We need the lower half of a small see-through box. It stores spare screws and is also the foot of a desk-top pointing device. Datum: middle of the underside, z up, y along the box.

The lid's lower edge sits at z = 10.2. Inside its skirt the opening is 38.1 x 70.6 mm, up to a step at z = 12.0. The skirt's long sides have four grooves, 6 mm long and 0.25 mm deep, at y = ±15, from z = 10.9 to 11.7. The lid must go on more easily than it comes off.

Nothing may stand out beyond the lid's 39.7 x 72.2 mm outline. Within that, stand as wide as you can: about 45 g sits above, well off centre, and sideways tipping is the worst case. It is used indoors on a desk. Quantity: 20,000 a year.

The contents must show, so the tray is clear polystyrene, injection moulded, with 1.4 mm walls and floor and 1° of draft. The body is 38.5 x 71 mm, 0.6 mm inside the lid's outline all round. Its bottom edge is rounded by only 0.4 mm, which keeps the flat sole about 37.4 mm wide against tipping.

The rim steps in to 38.0 x 70.5 mm, giving 0.05 mm of play a side in the skirt, and ends at z = 12.0 against the lid's step. A small chamfer starts it into the lid.

Four beads, 5 mm long and 0.3 mm high, drop into the grooves. Their upper side rises at 29° and their lower side at 41°, so the lid goes on more easily than it comes off. The beads are undercuts in a vertical draw, and two slides form them. Six low ribs stand along each long wall inside.

CAD program (build123d, mm):

```python
"""Box tray."""

from build123d import *

DRAFT = 1  # degrees, on deep moulded walls
BLEND = 0.4  # rounded edges and roots of mouldings
BOX_L = 72.2
BOX_W = 39.7
BOX_H = 21
BOX_R = 1.6
LID_H = 10.8
BOX_WALL = 1.4  # lid and tray alike
LID_LIP = 0.6  # the lid stands this proud of the tray
REBATE = 1.8
SKIRT = 0.8  # the lid's wall beside the rebate
RIM_PLAY = 0.05
RIM_INSET = SKIRT + RIM_PLAY  # the tray's rim, from the lid's outside
RIM_CHAMFER = 0.2
CATCH = 0.3  # beads on the tray's rim, in grooves of the lid's skirt: on with about 20 N, off with about 30
CATCH_L = 5
CATCH_PITCH = 30
CATCH_RISE = (0.6, 0.95, 1.05, 1.6)  # above the lid's edge: a bead's foot, its crest from and to, the end of its lead-in
TRAY_H = BOX_H - LID_H + REBATE
BOX_RIBS = 6
BOX_RIB_PITCH = 5.6
BOX_RIB = (1.8, 0.8, 3.2)  # nominal depth and thickness, height; drawn, a rib stands 1.5 out from the wall and is 0.95 thick at its foot


def catches(length):
    """Four beads along the long sides, from z = 0 at the lid's edge. The lead-in rises at 29 degrees, the back at 41."""
    root = BOX_W / 2 - RIM_INSET
    foot, low, high, top = CATCH_RISE
    with BuildPart(mode=Mode.PRIVATE) as beads:
        with BuildSketch(Plane.XZ.offset(CATCH_PITCH / 2), Plane.XZ.offset(-CATCH_PITCH / 2)):
            Polygon((root, foot), (root + CATCH, low), (root + CATCH, high), (root, top), align=None)
            mirror(about=Plane.YZ)
        extrude(amount=length / 2, both=True)
    return beads.part


width, length = BOX_W - 2 * LID_LIP, BOX_L - 2 * LID_LIP
depth, thick, high = BOX_RIB
with BuildPart() as tray:
    with BuildSketch(Plane.XY.offset(TRAY_H - REBATE)):
        RectangleRounded(width, length, BOX_R - LID_LIP)
    extrude(amount=REBATE - TRAY_H, taper=DRAFT)
    fillet(tray.edges().group_by(Axis.Z)[0], BLEND)
    with BuildSketch(Plane.XY.offset(TRAY_H - REBATE)):  # rim
        RectangleRounded(BOX_W - 2 * RIM_INSET, BOX_L - 2 * RIM_INSET, BOX_R - RIM_INSET)
    extrude(amount=REBATE)
    chamfer(tray.edges().group_by(Axis.Z)[-1], RIM_CHAMFER)
    with BuildSketch(Plane.XY.offset(TRAY_H)):
        RectangleRounded(width - 2 * BOX_WALL, length - 2 * BOX_WALL, 0.6)
    extrude(amount=BOX_WALL - TRAY_H, taper=DRAFT, mode=Mode.SUBTRACT)
    fillet(tray.faces().filter_by(Plane.XY).sort_by(Axis.Z)[1].edges(), BLEND)
    with BuildSketch(Plane.XY.offset(BOX_WALL)):  # ribs along both long walls
        with GridLocations(width - BOX_WALL - depth - 0.6, BOX_RIB_PITCH, 2, BOX_RIBS):
            Rectangle(depth + 0.6, thick + 0.15)
    extrude(amount=high, taper=DRAFT)
    with Locations((0, 0, TRAY_H - REBATE)):
        add(catches(CATCH_L))

result = tray.part
```
